Four wheels carry a gate carriage along a stainless steel channel in high vacuum, in any mounting position. The channel is 75 mm wide and 20 mm high, and the two corners at its upper wall have a 2.5 mm radius. From the channel's centre plane, the carriage arm ends at 29.3 mm. A 4.97 mm axle pin leads out from it and ends in a head 8 mm in diameter, between 35.7 and 37.2 mm. The wheels must also guide the carriage sideways, within about 0.1 mm each side. A rear wheel bears 350 N when the valve is shut. There is only a trace of grease, and bakes reach 200 °C. Yearly need: 1,600.

Steel wheels on a steel track would tend to gall in vacuum, so these are turned from phosphor bronze, which also serves as the bearing on the axle.

The diameter is 19.7 mm, 0.3 mm less than the channel's height, so the wheel rolls on one wall without rubbing on the other. It is 8.1 mm wide and, with the wheel against the arm, its outer face reaches 37.4 mm, 0.1 mm from the side wall. That face is the side guide. The wheel can slide inward to the arm, so the play there counts too: the carriage can move 37.5 − 29.3 − 8.1 = 0.1 mm each side. A wheel 8 mm wide would allow 0.2 mm, twice what is asked. The pin's head must not touch the wall first, so it sits in a recess 9 mm in diameter and 1.9 mm deep, 0.2 mm below the face.

The hub is then 6.2 mm long and carries 350 / (5 × 6.2) = 11 MPa. With the wheel on the lower wall, a 2 mm chamfer on the outer edge clears the channel's corner radius; a square edge would strike it. On the upper wall the tread's edge meets the start of the radius about 0.03 mm early, which I accept. The tread left is 6.1 mm wide.

CAD program (build123d, mm):

```python
"""Wheel. Its tread rolls on the track, and its outer face is the carriage's side guide.

z runs along the axle toward the side wall, from the inner face, which meets the arm 29.3 mm from the channel's centre plane.
"""

from build123d import *

HOLE_D = 5
WHEEL_D = 19.7
WHEEL_W = 8.1  # leaves the carriage 0.1 each side
WHEEL_HUB = 6.2


def half_section(points):
    """The sketch of a turned piece, from (radius, z) corners."""
    with BuildSketch(Plane.XZ) as section:
        Polygon(*points, align=None)
    return section.sketch


WHEEL_OUTSIDE = [(WHEEL_D / 2, 0), (WHEEL_D / 2, WHEEL_W - 2), (WHEEL_D / 2 - 2, WHEEL_W)]
WHEEL_RECESS = 9

with BuildPart() as wheel:
    revolve(half_section([(0, 0), *WHEEL_OUTSIDE, (0, WHEEL_W)]))
    with Locations((0, 0, WHEEL_W)):
        CounterBoreHole(HOLE_D / 2, WHEEL_RECESS / 2, WHEEL_W - WHEEL_HUB)

result = wheel.part
```
